Inside a servo motor's winding, a conductor must join one supply pin to two coils: 41 A lasting and 107 A at peak, shared equally by the coils. Seen from the shaft end, with the motor's axis as origin, the 2.5 mm pin stands at x = −7.62, y = −48.5 mm. The coils' 1.6 mm wire ends stand on a radius of 59.6 mm, at 114.2 and 294.2° counter-clockwise from the right. Pin and wires are parallel to the axis and are soldered in. The conductor rests on a flat plastic terrace between radii 36.7 and 41.7 mm. Outside that radius other phases' conductors lie lower, their backs at least 1 mm below the terrace, and may be crossed. Two more pins stand at x = 0 and 7.62 on the same line. All is later cast in resin, whose bore has a radius of 35.7 mm. Yearly need: 3,000.

A flat piece can rest on the terrace and cross the other phases without a bend, so this is cut from 1 mm copper sheet by laser. A die would hardly pay for 3,000 a year.

The arc has a mean radius of 39 mm and is 4 mm wide, which keeps it on the terrace. Two fingers run out to the wires and a short arm to the pin.

Only the stretch from the pin to the first finger carries the whole current: 41 A / 4 mm² = 10.3 A/mm². The half turn beyond it carries half of that. The resin around it takes the heat.

The wire holes are 2.0 mm, with 0.2 mm of play all round and 1.0 mm of copper beside them. The pin's eye is 4.6 mm across with a 2.7 mm hole, so 0.95 mm of copper surrounds it.

CAD program (FreeCAD, mm):

```python
"""Phase bar U."""

import math
import FreeCAD as App
import Part
from FreeCAD import Vector

WIRE_D = 1.6
TAIL_X = 6
TAIL_R = 59.3
TRACK_R = {"U": 39, "V": 44, "W": 49, "star": 54}  # terraces of the ring: an inner bar's fingers pass over the outer bars
PAIR_ANGLES = {"U": (120, 300), "V": (60, 240), "W": (180, 360)}  # U, V, W in this order turn the shaft clockwise, seen facing its end (IEC 60034-8)
BAR_W = 4
BAR_T = 1
BAR_HOLE_D = WIRE_D + 0.4
BAR_EYE_D = 4.6
HEADER_Y = -48.5
HEADER_PITCH = 7.62
HEADER_PIN_D = 2.5
HEADER_PINS = {"U": (-HEADER_PITCH, 0), "V": (0, 0), "W": (HEADER_PITCH, 0)}
Z = Vector(0, 0, 1)


def polar(r, angle):
    return Vector(r * math.cos(math.radians(angle)), r * math.sin(math.radians(angle)), 0)


TAIL_ANGLE, TAIL_CIRCLE_R = math.degrees(math.atan2(TAIL_X, TAIL_R)), math.hypot(TAIL_X, TAIL_R)
PIN_AT = {phase: Vector(x, HEADER_Y - y, 0) for phase, (x, y) in HEADER_PINS.items()}
PIN_ANGLE = {phase: math.degrees(math.atan2(p.y, p.x)) % 360 for phase, p in PIN_AT.items()}
BAR_TAILS = {phase: [a - TAIL_ANGLE for a in (second, first + 360)] for phase, (first, second) in PAIR_ANGLES.items()}
BAR_TAILS["star"] = [a + TAIL_ANGLE for a in range(270, 571, 60)]  # the star bar's arc leaves a gap for the winding's temperature sensor


def plate(curves):
    wire = Part.Wire([curve.toShape() for curve in curves])
    return Part.Face(wire).extrude(Vector(0, 0, BAR_T))


def arc_slot(r, start, end):
    """A round-ended arc of the bar's width."""
    w = BAR_W / 2
    middle = (start + end) / 2
    return plate([
        Part.Arc(polar(r + w, start), polar(r + w, middle), polar(r + w, end)),
        Part.Arc(polar(r + w, end), polar(r, end) + polar(w, end + 90), polar(r - w, end)),
        Part.Arc(polar(r - w, end), polar(r - w, middle), polar(r - w, start)),
        Part.Arc(polar(r - w, start), polar(r, start) + polar(w, start - 90), polar(r + w, start)),
    ])


def finger(r, angle):
    """A round-tipped finger from radius r out to the tail circle."""
    w = BAR_W / 2
    a, b = Vector(r, -w, 0), Vector(TAIL_CIRCLE_R, -w, 0)
    c, d = Vector(TAIL_CIRCLE_R, w, 0), Vector(r, w, 0)
    shape = plate([
        Part.LineSegment(a, b),
        Part.Arc(b, Vector(TAIL_CIRCLE_R + w, 0, 0), c),
        Part.LineSegment(c, d),
        Part.LineSegment(d, a),
    ])
    return shape.rotated(Vector(0, 0, 0), Z, angle)


def bar_blank(name):
    """An arc with a finger out to each of its coils, and on a phase bar an eye for the header's pin."""
    r, angles = TRACK_R[name], BAR_TAILS[name] + ([PIN_ANGLE[name]] if name in PIN_AT else [])
    blank = arc_slot(r, min(angles) - 1, max(angles) + 1)
    parts = [finger(r + 1, angle) for angle in BAR_TAILS[name]]
    if name in PIN_AT:
        pin_r = PIN_AT[name].Length
        if pin_r > r:
            # drawn along -x, so that the eye's seam lies inside the arm
            arm = Part.makeBox(pin_r - r, BAR_W, BAR_T, Vector(-pin_r, -BAR_W / 2, 0))
            eye = Part.makeCylinder(BAR_EYE_D / 2, BAR_T, Vector(-pin_r, 0, 0))
            parts += [s.rotated(Vector(0, 0, 0), Z, PIN_ANGLE[name] + 180) for s in (arm, eye)]
    return blank.multiFuse(parts).removeSplitter()


def make_bar(name):
    holes = [Part.makeCylinder(BAR_HOLE_D / 2, BAR_T + 2, polar(TAIL_CIRCLE_R, a) - Z) for a in BAR_TAILS[name]]
    if name in PIN_AT:
        holes.append(Part.makeCylinder(HEADER_PIN_D / 2 + 0.1, BAR_T + 2, PIN_AT[name] - Z))
    return bar_blank(name).cut(holes)


name = "U"

result = make_bar(name)
Part.show(result)
```
